This part closes the belt drive of an electric cylinder and carries its rear mounting, which 3,200 N may push or pull. Use the screw's axis and the rear face of the plate in front as datums. The plate is 64 mm wide and runs from 30.5 mm below the axis to 108.5 mm above; it has M4 threads 27.5 mm to each side at heights of −24.5, 41 and 104 mm, and two 4 mm dowels at (27.5, −12) and (−27.5, 22) that stand out 5 mm. The belt runs round the screw and a motor shaft 72.5 mm above, 41 mm across its back; the motor's pulley has 44 mm flanges and shifts 0.75 mm either way. The turning parts reach 21.5 mm back. Customers need, round the screw's axis, four M6 threads on a 32.5 mm square, 16 mm deep, and a 30 mm pilot. 400 a year.

The cover is a lid above and a structural block below. I mill it from solid 6061, as every feature opens to the front or the back, and anodise it with the threads masked.

The belt room is 22.5 mm deep, 1 mm clear of the turning parts. It is 44 mm wide along the belt and 52 mm across at the flanged pulley. The upper part is 26 mm deep, which leaves a 3.5 mm floor. Below, the body steps to 36 mm and a 46 mm square pad brings it to 44 mm. The M6 holes need that depth: with tap lead and drill point they go 20.5 mm in and stop 1 mm short of the belt room. A 29.9 mm pilot stands 3 mm out.

Under a pull, the lower pair of M4 screws takes 3,200 × 41 / 65.5 = 2,000 N. That is 1,000 N each, or about 114 MPa. The dowel holes are 4.1 mm, so the cover slips on by hand.

The part in FreeCAD (millimetres):

```python
"""Belt cover."""

import math
import FreeCAD as App
import Part
from FreeCAD import Vector

AXIS_Z = 30.5
LEAD_IN, EDGE = 0.5, 0.3
PITCH = {2: 0.4, 2.5: 0.45, 3: 0.5, 4: 0.7, 5: 0.8, 6: 1}
CLEARANCE = {2: 2.4, 2.5: 2.9, 3: 3.4, 4: 4.5, 5: 5.5, 6: 6.6}
BODY, BODY_R = 46, 6
TIE_SQUARE, TIE_D, MOUNT_DEPTH = 32.5, 6, 16  # ISO 15552 size 32: TG, RT and BG
TAP_LEAD = 1.5  # pitches
MOUNT_TAP = MOUNT_DEPTH + TAP_LEAD * PITCH[TIE_D]
PILOT_D = 29.9
BELT_PITCH = 5
BELT_TEETH = 54
TEETH = 25
CENTRES = (BELT_TEETH - TEETH) * BELT_PITCH / 2
CASE_W, CASE_H, CASE_STEP, CASE_R = 64, 139, 61, 1
COVER_T = 26
COVER_STEP = 10
CASE_SCREW, CASE_SCREW_Y, CASE_SCREW_ROWS = 4, 27.5, (6, 71.5, 134.5)
CASE_SINK_D = 7.4
CASE_SINK = 4.3
DOWEL_D = 4
DOWEL_SPOTS = ((27.5, -12), (-27.5, 22))
DOWEL_DRILL = 6.5
DOWEL_SLIP_D = DOWEL_D + 0.1
ROOM_W, ROOM_D, ROOM_DEPTH = 44, 52, 22.5
REAR_PAD_T, REAR_PILOT_L = 8, 3  # ISO 15552 rear mounting face
CASE_SCREWS = [(side * CASE_SCREW_Y, row - AXIS_Z) for row in CASE_SCREW_ROWS for side in (-1, 1)]
TIES = [(a * TIE_SQUARE / 2, b * TIE_SQUARE / 2) for a, b in ((1, 1), (-1, 1), (-1, -1), (1, -1))]
UP, DOWN = Vector(0, 0, 1), Vector(0, 0, -1)


def bore(d, depth, place, direction=DOWN):
    return Part.makeCylinder(d / 2, depth, place, direction)


def drilled(d, depth, place, direction=DOWN):
    """A blind hole from place, with the drill's point."""
    point = Part.makeCone(d / 2, 0, d / 2 / math.tan(math.radians(59)), place + direction * depth, direction)
    return [bore(d, depth, place, direction), point]


def tapped(d, depth, place, spare=2):
    """A blind coarse thread, drilled spare pitches deeper."""
    return [bore(d, depth, place)] + drilled(d - PITCH[d], depth + spare * PITCH[d], place)


def border(shape, z):
    """The edges lying at the end height z."""
    return [e for e in shape.Edges if abs(e.CenterOfMass.z - z) < 1e-4]


def rounded_block(width, length, height, radius, y0):
    """A block on z = 0, centred on x, with rounded upright edges."""
    block = Part.makeBox(width, length, height, Vector(-width / 2, y0, 0))
    return block.makeFillet(radius, border(block, height / 2))


def case_block(length, height):
    return rounded_block(CASE_W, length, height, CASE_R, -AXIS_Z)


def belt_room():
    r = ROOM_W / 2
    y = CENTRES - math.sqrt((ROOM_D / 2) ** 2 - r ** 2)  # where the sides meet the large round end
    a, b, c, d = Vector(-r, 0, 0), Vector(r, 0, 0), Vector(r, y, 0), Vector(-r, y, 0)
    wire = Part.Wire([
        Part.Arc(a, Vector(0, -r, 0), b).toShape(),
        Part.LineSegment(b, c).toShape(),
        Part.Arc(c, Vector(0, CENTRES + ROOM_D / 2, 0), d).toShape(),
        Part.LineSegment(d, a).toShape(),
    ])
    return Part.Face(wire).extrude(Vector(0, 0, ROOM_DEPTH))


def cover_depth(y):
    return COVER_T + COVER_STEP if y < CASE_STEP - AXIS_Z else COVER_T


back = COVER_T + COVER_STEP
pad = back + REAR_PAD_T

cover = case_block(CASE_H, COVER_T).fuse(case_block(CASE_STEP, back)).removeSplitter()
cover = cover.makeChamfer(EDGE, border(cover, 0))
cover = cover.makeChamfer(LEAD_IN, border(cover, back))
cover = cover.fuse(rounded_block(BODY, BODY, pad, BODY_R, -BODY / 2)).removeSplitter()
cover = cover.makeChamfer(LEAD_IN, border(cover, pad))
cover = cover.fuse(Part.makeCylinder(PILOT_D / 2, REAR_PILOT_L, Vector(0, 0, pad))).removeSplitter()
cover = cover.makeChamfer(LEAD_IN, border(cover, pad + REAR_PILOT_L))
cover = cover.cut(belt_room())

holes = []
for x, y in CASE_SCREWS:
    place = Vector(x, y, cover_depth(y))
    holes.append(bore(CLEARANCE[CASE_SCREW], back, place))
    holes.append(bore(CASE_SINK_D, CASE_SINK, place))
for x, y in TIES:
    holes += tapped(TIE_D, MOUNT_TAP, Vector(x, y, pad), TAP_LEAD)
for x, y in DOWEL_SPOTS:
    holes += drilled(DOWEL_SLIP_D, DOWEL_DRILL, Vector(x, y, 0), UP)

result = cover.cut(holes).removeSplitter()
Part.show(result)
```
